Four bell cranks carry the mower's deck, each on a 16 mm pin above a side rail. Design the bracket that holds the pin, one shape for all four places; that is 1,200 a year.

Datum: the rail's top face, 40 mm wide, on its centre line below the pin. The pin's axis crosses the rail 31 mm up. The crank, 41 mm wide over its bearings, sits on the pin beside the rail, centred 41 mm inboard. It can load the pin with 4 kN in any direction across its axis if the deck jams at that corner.

At two of the places a gas spring of 200 N ends in a ball stud with an M6 thread, 53 mm along the rail from the pin and at the same height. Its ball lies 7 mm inboard of the rail's centre, its tube is 15 mm thick, and it leads away from the pin. Outdoor use.

The crank hangs beside the rail, so the pin needs two supports as far apart as the rail allows. A U folded from 4 mm S235, 40 mm wide outside, puts its cheeks 36 mm apart. The inner cheek then carries 4 × 59 / 36 = 6.6 kN, which is 102 MPa in a 16 mm hole.

The U is 82 mm long, 18 mm on one side of the pin and 64 mm on the other, to reach the gas spring's stud. A 6.6 mm hole goes through both cheeks there. The 32 mm between them houses the ball and tube. Turned end for end, the same bracket serves front and rear; where there is no gas spring the small hole stays empty.

Cheeks are 45 mm high, with 10 mm rounded corners. The bracket is laser-cut, folded and welded to the rail, then the pin holes are reamed in line, since the weld would tilt them.

CAD program (OpenSCAD, mm):

```openscad
// Pivot bracket.

$fn = 96;

SIDES = [-1, 1];  // right, left
CLEAR_6 = 6.6;  // ISO 273 clearance hole
RAIL = 40;
RAIL_TOP = 345;
PIVOT_Z = 376;
BIG_PIN = 16;
BRACKET_T = 4;
PIVOT_BRACKET = [82, 45];
PIVOT_IN = 18;
STUD_FROM_PIVOT = 53;
CORNER_R = 10;
eps = 0.01;

length = PIVOT_BRACKET[0];
height = PIVOT_BRACKET[1];

// A rectangle that stands on y = 0, with its lower corners rounded.
module trough(width, height, radius) {
    hull() {
        for (side = SIDES)
            translate([side * (width / 2 - radius), radius]) circle(radius);
        translate([-width / 2, height - 1]) square([width, 1]);
    }
}

// A U, open to the top, by its outer sizes.
module channel(width, height, thickness) {
    difference() {
        trough(width, height, 2 * thickness);
        translate([0, thickness]) trough(width - 2 * thickness, height, thickness);
    }
}

// The bracket from the side, with the pivot above the origin.
module side_view() {
    difference() {
        hull() {
            translate([-PIVOT_IN, -eps]) square([length, 1]);
            for (y = [CORNER_R - PIVOT_IN, length - PIVOT_IN - CORNER_R])
                translate([y, height - CORNER_R]) circle(CORNER_R);
        }
        translate([0, PIVOT_Z - RAIL_TOP]) circle(d = BIG_PIN);
        translate([STUD_FROM_PIVOT, PIVOT_Z - RAIL_TOP]) circle(d = CLEAR_6);
    }
}

intersection() {
    translate([0, length - PIVOT_IN + eps, 0])
        rotate([90, 0, 0])
            linear_extrude(length + 2 * eps)
                channel(RAIL, height + eps, BRACKET_T);
    rotate([90, 0, 90])
        linear_extrude(RAIL + 2 * eps, center = true)
            side_view();
}
```
